Splash water must not creep along the cable into a plug rated IP44. The sheath is 9 to 16 mm across. Another piece holds the cable, so this one only seals. While the gland is slack the cable has to slide through, and the housing has to turn round it.

Take the housing's ledge as datum. The ledge has a 21 mm bore. Behind it lies a recess 27.8 mm across. When the gland nut is tight, a hard ring of 26 mm bore closes this recess to a depth of 2.0 mm. From its bore 18 ribs, 0.9 mm wide, reach inward and back the seal down to radius 11.2. Forward of the ledge, inside the housing, there is free room. The user has a knife at hand. We build 200,000 plugs a year with one seal in each.

Stretching a thin lip takes far less force than squeezing a thick grommet, and it works without the nut. TPE suits this and can be injection moulded.

The foot is 27.4 mm across and 2.5 thick. The closed recess squeezes it to 2.0 mm, or 20%, but all round only on the outer 0.7 mm, where the hard ring overlaps it; further in only the ribs press on it. That unbroken rim seals the joint to the housing. With the nut slack the foot is free, and the housing turns round it.

From the foot a 45° cone runs forward through the ledge and narrows to a 7 mm bore. Its wall measures 0.9 mm radially, about 0.64 mm across the slope. On a 9 mm sheath the bore is stretched by 29%.

A 16 mm sheath would more than double that bore. The cone therefore has a short cylindrical step of 12 mm bore, where the user cuts the end off for cables over 13 mm. The 16 mm sheath then stretches it by 33%. The price is that the gland must come apart for this cut.

The part in CadQuery (millimetres):

```python
"""Cable seal. A thin lip that stretches over the sheath, and is cut back to its step for cables over 13

X points forward along the cable. x = 0 is the foot's rear face, 2.0 mm behind the ledge once the nut is tight.
"""

import cadquery as cq

play = 0.1  # a side
seal_bore, seal_step, lip_root, lip_t = 7, 12, 22.4, 0.9
foot_r = 13.7
foot_t = 2.5
step_x, lip_x = (lip_root - seal_step) / 2, (lip_root - seal_bore) / 2 + 1
seal_inside = [(0, lip_root / 2), (step_x, seal_step / 2), (step_x + 1, seal_step / 2), (lip_x, seal_bore / 2)]

# Until the nut presses its foot on the ledge it stays with the cable, and the housing turns round it
outside = [(x, r + lip_t) for x, r in reversed(seal_inside[1:])]
foot = [(foot_t, lip_root / 2 - foot_t + lip_t), (foot_t, foot_r - play), (0, foot_r)]

result = (
    cq.Workplane("XY")
    .polyline(seal_inside + outside + foot)
    .close()
    .revolve(360, (0, 0, 0), (1, 0, 0))
)
```
